Two short columns at the front of an indoor delivery robot hold a deck above the base plate and carry the front cover. Design that column. Datum: its axis and the top of the base plate.
- Plate to deck: 185 mm.
- Base plate: a 6.6 mm hole on the axis for M6, and 4.2 mm locating holes at (5.3, 5.3) and (−5.3, −5.3) mm for 4 mm pins.
- Deck: a 6.6 mm hole on the axis.
- Cover: two screw bosses, 96.2 and 151.2 mm up, end 9.5 mm ahead of the axis. Their 3.5 × 32 mm thread-forming screws are driven forward from behind the column.
- Load: 250 N down or 100 N up, with 50 N sideways at the deck.
- Dry interior.
- 2,000 a year.

The column is a plain strut with holes, so I saw it from 19.05 mm square aluminium bar and drill it in a jig. The flat front face lands on the cover's bosses.

The section follows from the foot, which must hold an M6 thread and two 4 mm pins. In this bar the pins keep 2.5 mm of metal toward the thread and 2.2 mm toward the outside. A 16 mm bar would leave 0.7 mm outside. Strength is no issue: 50 N × 185 mm on about 1,070 mm³ at the drilled foot is 9 MPa.

Both ends are tapped M6, 16 mm deep. Only the foot has pin holes, which stop the column from turning and keep the cross holes facing forward. Those are 4.5 mm and run right through. A 32 mm screw passes 19 mm of bar and has 13 mm left to grip the boss.

The model, in build123d:

```python
"""Front post."""

from build123d import *

STEEL_PLATE = 4.76
BAR = 19.05
M4_CLEAR = 4.5
PIN_D = 4
PIN_AT = 5.3
CASTOR_H = 70
PLATE_Z = CASTOR_H + BAR
PLATE_TOP = PLATE_Z + STEEL_PLATE
POST_L = 185
SKIRT_SCREW_Z = (190, 245)
END_THREAD = 16
UP = (Align.CENTER, Align.CENTER, Align.MIN)
Y = Vector(0, 1, 0)
Z = Vector(0, 0, 1)
SIDES = (-1, 1)


def pin(at, way, d, length):
    return Solid.make_cylinder(d / 2, length, Plane(Vector(at), z_dir=way))


def pin_places(bars):
    return [(x + s * PIN_AT, y + s * PIN_AT) for x, y in bars for s in SIDES]


FRONT_POST_HOLES = [(z - PLATE_TOP, Y, M4_CLEAR) for z in SKIRT_SCREW_Z]
length = POST_L
cross_holes = FRONT_POST_HOLES

with BuildPart() as part:
    Box(BAR, BAR, length, align=UP)
    add([pin((0, 0, 0), Z, 6, END_THREAD), pin((0, 0, length), -Z, 6, END_THREAD)], mode=Mode.SUBTRACT)
    add([pin(at, Z, PIN_D, END_THREAD) for at in pin_places([(0, 0)])], mode=Mode.SUBTRACT)
    add([pin(Z * z - way * BAR, way, d, 2 * BAR) for z, way, d in cross_holes], mode=Mode.SUBTRACT)

result = part.part
```
